Inside a robot's column, this part joins a lifting nut, a linear rail and the neck tube that carries a 6.4 kg moving head; 60 a year. From the screw's axis, the mounting faces of the two rail blocks are 36 mm behind; they are stacked 42 mm apart, each with M3 threads on a 25 x 20 mm pattern. The bronze nut has a 24 mm body and a 42 mm flange with M4 threads on a 33 mm circle; the flange sits underneath, and the neck's foot is screwed down from above, 96 mm over the lower block's bottom end. Limit sensors need 4 x 2 mm magnets in the rear face, 24 mm to the left seen from behind, 8 and 88 mm up, and a cable clamp needs two fixings 14 mm apart at the front, on a face 22 mm ahead of the axis. At the end of travel the drive may push 500 N while a buffer holds the blocks 45 mm behind the axis.

An L-shaped piece milled from 6061 keeps the rail face and the nut's seat square to each other. The upright is 56 mm wide, 96 high and 12.5 thick. The shelf on top is 14 mm thick and is clamped between nut flange and neck foot, so the head's weight passes straight into the nut.

The end stop bends it. In the upright that is 500 N x 30 mm = 15,000 Nmm, about 12 MPa across a row of screw holes.

The nut's bore is 24.6 mm, 0.3 mm of room a side; the M4 screws in their 4.5 mm holes let the nut use 0.25 mm of it. The nut can settle on the screw before its screws are tightened, so rail and screw don't fight each other.

Eight 3.4 mm holes reach the rail blocks from the front, all below the shelf. The magnets are glued into 4.1 mm pockets, flush with the back. Two M3 threads in the shelf's front edge hold the cable clamp.

The model, in FreeCAD:

```python
"""Carriage."""

import math
import FreeCAD as App
import Part
from FreeCAD import Vector

SPINE_Y = 52
BLOCK_L = 42
BLOCK_H = 16
BLOCK_HOLES = [(x, BLOCK_L * (k + 0.5) + z) for k in (0, 1) for x in (-12.5, 12.5) for z in (-10, 10)]
CARRIAGE_W, CARRIAGE_H, CARRIAGE_T, SHELF_T, SHELF_FRONT, NUT_D, NUT_FLOAT, NUT_CIRCLE = 56, 96, 12.5, 14, -22, 24, 0.3, 33
LIMIT_MAGNETS = [(24, 8), (24, 88)]
TRUNK_SCREWS = (-7, 7)
PITCH = {2: 0.4, 2.5: 0.45, 3: 0.5, 4: 0.7, 5: 0.8, 6: 1.0, 8: 1.25}
CLEAR = {2: 2.4, 2.5: 2.9, 3: 3.4, 4: 4.5, 5: 5.5, 6: 6.6, 8: 9}
HERE = [(0, 0)]
FRONT = App.Rotation(Vector(1, 0, 0), 90)
BACK = App.Rotation(Vector(1, 0, 0), -90)


def polar(r, angle):
    """A place at `angle` from the front (-y), toward +x."""
    return r * math.sin(math.radians(angle)), -r * math.cos(math.radians(angle))


def circle_of(d, count, first=0):
    return [polar(d / 2, first + 360 * k / count) for k in range(count)]


def level(points, z=0, turn=App.Rotation()):
    return [App.Placement(Vector(x, y, z), turn) for x, y in points]


def block(x0, x1, y0, y1, z0, z1):
    return Part.makeBox(x1 - x0, y1 - y0, z1 - z0, Vector(x0, y0, z0))


def placed(shape, places):
    return [shape.transformed(p.toMatrix()) for p in places]


def drill(d, places, depth):
    return placed(Part.makeCylinder(d / 2, depth, Vector(0, 0, -depth)), places)


def tap(m, places, depth):
    """Blind threads with their core holes."""
    core, end = (m - PITCH[m]) / 2, depth + 3 * PITCH[m]
    thread = Part.makeCylinder(m / 2, depth, Vector(0, 0, -depth))
    hole = Part.makeCylinder(core, end - depth, Vector(0, 0, -end))
    tip = Part.makeCone(0, core, 0.6 * core, Vector(0, 0, -end - 0.6 * core))
    return placed(thread.fuse(hole).fuse(tip), places)


def magnet_pockets(places):
    pocket = Part.makeCylinder(2.05, 2, Vector(0, 0, -2))
    tip = Part.makeCone(0, 2.05, 1.23, Vector(0, 0, -3.23))
    return placed(pocket.fuse(tip), places)


NUT_XY = circle_of(NUT_CIRCLE, 4, 45)
CARRIAGE_Y = SPINE_Y - BLOCK_H


def make_carriage():
    w = CARRIAGE_W / 2
    carriage = block(-w, w, CARRIAGE_Y - CARRIAGE_T, CARRIAGE_Y, 0, CARRIAGE_H)
    shelf = block(-w, w, SHELF_FRONT, CARRIAGE_Y, CARRIAGE_H - SHELF_T, CARRIAGE_H)
    carriage = carriage.fuse(shelf).removeSplitter()
    cuts = tap(3, [App.Placement(Vector(x, SHELF_FRONT, CARRIAGE_H - SHELF_T / 2), FRONT) for x in TRUNK_SCREWS], 6)
    cuts += magnet_pockets([App.Placement(Vector(x, CARRIAGE_Y, z), BACK) for x, z in LIMIT_MAGNETS])
    cuts += drill(NUT_D + 2 * NUT_FLOAT, level(HERE, CARRIAGE_H), SHELF_T)
    cuts += drill(CLEAR[4], level(NUT_XY, CARRIAGE_H), SHELF_T)
    cuts += drill(CLEAR[3], [App.Placement(Vector(x, CARRIAGE_Y, z), BACK) for x, z in BLOCK_HOLES], CARRIAGE_T)
    for tool in cuts:
        carriage = carriage.cut(tool)
    return carriage.removeSplitter()


result = make_carriage()
Part.show(result)
```
